Two springs help a robot's motor to lift its leaning arm. Each hangs between two pins and shares the load equally.

- Distance between the pins: 446 mm with the arm upright, 566 mm at full lean.
- Pull: 300 N upright and 770 N at full lean, each within a tenth.
- End fittings: a flat, arrow-shaped head on each pin, 7.94 mm thick. Its shank is 14 mm wide, and its flanks widen to 35.8 mm over 19.3 mm. They begin 34 mm from the lower pin and 25 mm from the upper.
- The spring must be fitted over both heads, which do not come apart.
- Room: the nearest wall is 29 mm from the spring's centre line.
- It works with every arm movement, in the open, among spatter and dust.
- Quantity: 2,000 a year.

From 300 to 770 N over 120 mm asks for about 3.9 N/mm. Wire of 6.35 mm on a 44 mm mean diameter with 46 active turns gives 79,000 x 6.35⁴ / (8 x 44³ x 46) = 4.1 N/mm.

Wound close with 90 N of initial tension, the spring measures about 390 mm between the pins. It then pulls about 320 N upright and 810 N at full lean, both within the tenth allowed. Its outside is 50.4 mm, so it clears the wall by 3.8 mm.

The ends decide its life. A full-size hook would bend the wire to 16 x 810 x 44 / (π x 6.35³), about 710 MPa, while the coils see 354 MPa in shear. So there is no hook. Three turns at each end close down in a cone to 23 mm mean diameter and bear on the head's flanks. The body's 37.6 mm inside passes over the head first. Paint protects the wire.

The part in CadQuery (millimetres):

```python
"""Balancing spring."""

import math
import cadquery as cq

LOWER_ARM = 600
LEAN = -3
ANCHOR_Z = 154
WIRE, COIL_R, ACTIVE_COILS, END_COILS = 6.35, 22, 46, 2
CONE_R, CONE_TURNS, CONE_LENGTH = 11.5, 3, 19.5
LOWER_REACH, UPPER_REACH = 34, 25  # from each pin to the end of the coils
SPRING_SPAN = cq.Vector(LOWER_ARM * math.sin(math.radians(LEAN)), 0, LOWER_ARM * math.cos(math.radians(LEAN)) - ANCHOR_Z)
COIL_PITCH = round((SPRING_SPAN.Length - LOWER_REACH - UPPER_REACH - 2 * CONE_LENGTH), 1) / ACTIVE_COILS
SPRING_END = END_COILS * COIL_PITCH + 2 * COIL_R  # from z = 0 to the body's first full-width coil; the cone fills only the last CONE_LENGTH of it
SPRING_LENGTH = ACTIVE_COILS * COIL_PITCH + 2 * SPRING_END


def make_balancing_spring():
    """Drawn stretched, as fitted. Each end is coned down over the head of its lug, so the wire is nowhere bent into a hook.
    Z runs from the lower pin toward the upper. Its zero lies 5.6 mm below the lower pin, and the wire's centre starts at z = 39.6, 34 mm above that pin."""
    cone = [(CONE_R + (COIL_R - CONE_R) * k / (2 * CONE_TURNS), SPRING_END - CONE_LENGTH * (1 - k / (2 * CONE_TURNS))) for k in range(2 * CONE_TURNS)]
    body = [(COIL_R, SPRING_END + k * COIL_PITCH / 2) for k in range(2 * ACTIVE_COILS + 1)]
    ends = [cq.Vector(radius * (-1) ** k, 0, z) for k, (radius, z) in enumerate(cone + body + [(radius, SPRING_LENGTH - z) for radius, z in cone[::-1]])]
    path = cq.Wire.assembleEdges([
        cq.Edge.makeTangentArc(start, cq.Vector(0, (-1) ** k, 0), end)  # each half turn is a half circle
        for k, (start, end) in enumerate(zip(ends, ends[1:]))
    ])
    return cq.Workplane("ZX", origin=ends[0]).circle(WIRE / 2).sweep(path, transition="transformed")


result = make_balancing_spring()
```
